One axis of a piezo stage pushes its platform through this link, while the other axis moves the same platform sideways. Distances run from the link's drive end.
- Drive end: stands in a socket 3.1 mm wide and 1.7 mm deep, pulled in by an M1.6 screw from outside.
- On the way: a 4 mm hole through the frame, from 9.4 to 11.9 mm.
- Platform: face at 12.6 mm; bore 4 mm wide to 15 mm, then 3 mm wide to 20.6 mm. A set screw grips the link from the side at 18.25 mm.
- Push 50 N; 180 N if the platform is blocked.
- Sideways shift ±0.05 mm in use, 0.16 mm at the stops.
- Lengthwise it should be far stiffer than the axis, at 1.5 N/µm.
- 100 a year.

A plain 3 mm rod would be stiff enough, but it would fight the other axis. Two necks, 0.7 mm thick and 2.6 mm long, let the link tilt instead.

Lengthwise each neck gives 200 x 0.385 / 2.6 = 30 N/µm. The pair gives 15, ten times the axis. The push makes 50 / 0.385 = 130 MPa, and a blocked platform 468 MPa.

The necks' centres are 9.9 mm apart, so 0.05 mm sideways tilts the link by 5 mrad. Even if only the 1.6 mm between the R0.5 fillets bends, that adds about 220 MPa, and 700 MPa at the stops. The link is turned from 420 and hardened to 48 HRC, which yields above 1000 MPa. Only a blocked push at a stop could pass that.

The thick parts are ground to 2.97 mm, to slide in the platform's 3 mm bore until the set screw grips. The waist has 0.5 mm all round in the frame's hole.

The part in build123d (millimetres):

```python
"""Strut. Stiff lengthwise; its two necks let the other axis move."""

import math
from build123d import *

M1_6 = (1.6, 0.35, 1.25, 1.8)
MOUTH = 0.3  # chamfer at both ends
STRUT_D, STRUT_NECK_D, STRUT_FILLET, SLIP = 3, 0.7, 0.5, 0.03
STRUT_HEAD_L, STRUT_NECK_L, STRUT_WAIST_L, STRUT_END_L = 3.9, 2.6, 7.3, 3.7
STRUT_TAP_DEPTH = 3.1
MIN_Z = (Align.CENTER, Align.CENTER, Align.MIN)


def drill_shape(d, depth, mouth=0, point=True):
    """The room that a drill leaves below z = 0, with a 90 degree mouth of that diameter."""
    rim = [(mouth / 2, 0), (d / 2, (d - mouth) / 2)] if mouth else [(d / 2, 0)]
    with BuildPart() as hole:
        with BuildSketch(Plane.XZ):
            Polygon((0, 0), *rim, (d / 2, -depth), (0, -depth - point * d / 2 * math.tan(math.radians(31))), align=None)
        revolve(axis=Axis.Z)
    return hole.part


def drill(plane, places, *sizes, **how):
    """Drills the piece that is being built, into the plane at those places."""
    add([plane * Pos(*place) * drill_shape(*sizes, **how) for place in places], mode=Mode.SUBTRACT)


def back(depth):
    """The plane at that depth below z = 0, seen from below; y is mirrored."""
    return Plane(origin=(0, 0, -depth), x_dir=(1, 0, 0), z_dir=(0, 0, -1))


STRUT_STEPS = [(STRUT_D - SLIP, STRUT_HEAD_L), (STRUT_NECK_D, STRUT_NECK_L), (STRUT_D - SLIP, STRUT_WAIST_L), (STRUT_NECK_D, STRUT_NECK_L), (STRUT_D - SLIP, STRUT_END_L)]


def turned(steps):
    """A stepped round piece with a lead-in at its far end."""
    with BuildPart() as piece:
        z = 0
        for d, length in steps:
            with Locations((0, 0, z)):
                Cylinder(d / 2, length, align=MIN_Z)
            z += length
        chamfer(piece.edges().filter_by(GeomType.CIRCLE).sort_by(Axis.Z)[-1], MOUTH)
    return piece.part


with BuildPart() as strut:
    add(turned(STRUT_STEPS))
    circles = strut.edges().filter_by(GeomType.CIRCLE)
    fillet(circles.filter_by(lambda e: e.radius < STRUT_NECK_D), STRUT_FILLET)
    chamfer(strut.edges().filter_by(GeomType.CIRCLE).sort_by(Axis.Z)[0], MOUTH)
    drill(back(0), [(0, 0)], M1_6[0], STRUT_TAP_DEPTH)

result = strut.part
```
